- First driver of a servo's gear train, on the motor's shaft. 20,000 a year.
- Datum: the motor's mounting face, heights in mm above it.
- Shaft: 2.0 diameter, knurled to 2.04 from 2.0 to 5.2, ending at 5.5. The part must hold by the knurl alone.
- Driven wheel: acetal, 56 teeth, module 0.4, pressure angle 20°, profile shift −0.4, 13.2 from the shaft, face from 2.5 to 4.6. Ratio 5.6:1, total backlash 0.08, of which 0.02 belongs here.
- Room: the motor's boss ends at 1.6; a fixed roof lies at 6.1.
- Load: 12 mN m at stall, 9,800 rpm unloaded, greased.

The ratio gives 10 teeth and a pitch diameter of 4 mm. At stall the tooth load is only 12 / 2 = 6 N, but the wall over the shaft is thin and must hold a press fit, so the part is metal. Free-cutting brass runs well on acetal and machines quickly. The blank is turned, reamed and parted in one chucking, then hobbed on its bore so that the teeth run true.

Ten teeth at 20° would be undercut. A profile shift of +0.4 matches the wheel and leaves 0.66 mm between root and bore.

The 2.0 mm bore presses onto the 2.04 mm knurl, with a 0.2 mm chamfer at one end to start it. A length of 3.4 mm covers the wheel's 2.1 mm face with some to spare at both ends, but the pressing depth matters. The lower end belongs at 2.0, within 0.2: deeper, it nears the motor's fixed boss at 1.6 and would rub there; higher, it nears the lower edge of the wheel's face at 2.5. The press therefore needs a stop.

The model, in CadQuery:

```python
"""Pinion. Its origin is on the axis at the outer end, 5.4 above the motor's mounting face; z runs toward the motor, so the chamfered end goes onto the shaft first."""

import math
import cadquery as cq

MODULE = 0.4
PINION = 10
SHIFT = 0.4
PRESSURE_ANGLE = 20
PINION_BACKLASH = 0.02
MOTOR_SHAFT_D = 2
PINION_W = 3.4
PINION_CHAMFER = 0.2


def teeth(module, count, shift, pressure_angle, backlash, first):
    """Involute outline with full round roots; one tooth is centred on the angle first."""
    alpha, pitch = math.radians(pressure_angle), 360 / count
    base_r = module * count / 2 * math.cos(alpha)
    tip_r, root_r = module * (count / 2 + 1 + shift), module * (count / 2 - 1.25 + shift)

    def roll(r):
        return math.acos(min(base_r / r, 1))

    def half(r):
        return (math.pi / 2 + 2 * shift * math.tan(alpha) - backlash / module) / count + math.tan(alpha) - alpha - math.tan(roll(r)) + roll(r)

    def polar(r, angle):
        return r * math.cos(math.radians(angle)), r * math.sin(math.radians(angle))

    def flank(r, side, turn):
        return polar(r, turn + side * math.degrees(half(r)))

    def bottom(r):
        """How deep the round goes that leaves both flanks tangentially at r."""
        gap = math.pi / count - half(r)
        return r * math.cos(gap) - r * math.sin(gap) * (1 - math.sin(gap + roll(r))) / math.cos(gap + roll(r))

    foot_r = min((root_r + module * k / 200 for k in range(200)), key=lambda r: abs(bottom(r) - root_r))
    radii = [foot_r + (tip_r - foot_r) * k / 7 for k in range(8)]
    outline = cq.Workplane("XY").moveTo(*flank(foot_r, -1, first))
    for k in range(count):
        turn = first + k * pitch
        outline = (
            outline
            .spline([flank(r, -1, turn) for r in radii[1:]], includeCurrent=True)
            .threePointArc(polar(tip_r, turn), flank(tip_r, 1, turn))
            .spline([flank(r, 1, turn) for r in radii[-2::-1]], includeCurrent=True)
            .threePointArc(polar(root_r, turn + pitch / 2), flank(foot_r, -1, turn + pitch))
        )
    return outline.close()


pinion = (
    teeth(MODULE, PINION, SHIFT, PRESSURE_ANGLE, PINION_BACKLASH, 0)
    .extrude(PINION_W)
    .faces(">Z")
    .workplane(origin=(0, 0, PINION_W))
    .cskHole(MOTOR_SHAFT_D, MOTOR_SHAFT_D + 2 * PINION_CHAMFER, 90)
)

result = pinion
```
